- A wooden rail clamps a transformer's 400 V copper bars. Two of these parts carry the rail on the core's upper steel clamp.
- Datum: the core's middle plane, and the top face of the clamp's lower flange.
- The flange is 8 mm thick and ends 166 mm from the middle plane.
- The rail is 25 mm thick and 45 mm high. It stands on edge from 191 to 216 mm, with its underside at 8 mm height. An M10 bolt passes up through it at 203.5 mm, and its head needs free space below.
- A bare copper bar begins at 240 mm. Keep 10 mm from it.
- Along the clamp, 120 mm are free for each.
- Load: the rail and its copper, about 6.5 kg on the two. Short-circuit forces between the bars largely cancel within the rail; allow 330 N along it for the rest.
- Hot oil.
- 800 a year.

The rail stands clear of the clamp, so the bracket is a flat plate that reaches out from the flange. It is 90 mm long: 40 mm lie on the flange for welding and 50 mm overhang. The 11 mm bolt hole is 37.5 mm beyond the flange's edge, which leaves the bolt's head free underneath.

The plate ends flush with the rail's outer face, at 216 mm. That keeps 24 mm of oil to the copper bar, where 10 mm is asked.

It is 8 mm thick, which sets the rail at its height and matches the flange it is welded to. Strength doesn't decide it. Even if one bracket took the whole 330 N, the 50 mm wide plate would see 330 x 37.5 / 3,333 = 4 MPa at the flange's edge.

The shape is laser-cut from S235, which welds well to the clamp, and has 5 mm corners. It is welded on before the clamp is painted.

CAD program (CadQuery, mm):

```python
"""Rail bracket. The origin is the bolt hole's centre on the underside, 203.5 mm from the core's middle plane; +Y points away from the core."""

import cadquery as cq

RAIL_BRACKET_W = 50
RAIL_BRACKET_L = 90
RAIL_BRACKET_T = 8
RAIL_T = 25
CLEAR = {4: 4.5, 6: 6.6, 10: 11, 12: 13.5, 16: 17.5}

result = (
    cq.Workplane("XY")
    .center(0, RAIL_T / 2 - RAIL_BRACKET_L / 2)
    .rect(RAIL_BRACKET_W, RAIL_BRACKET_L)
    .extrude(RAIL_BRACKET_T)
    .edges("|Z")
    .fillet(5)
    .cut(cq.Workplane("XY").circle(CLEAR[10] / 2).extrude(RAIL_BRACKET_T))
)
```
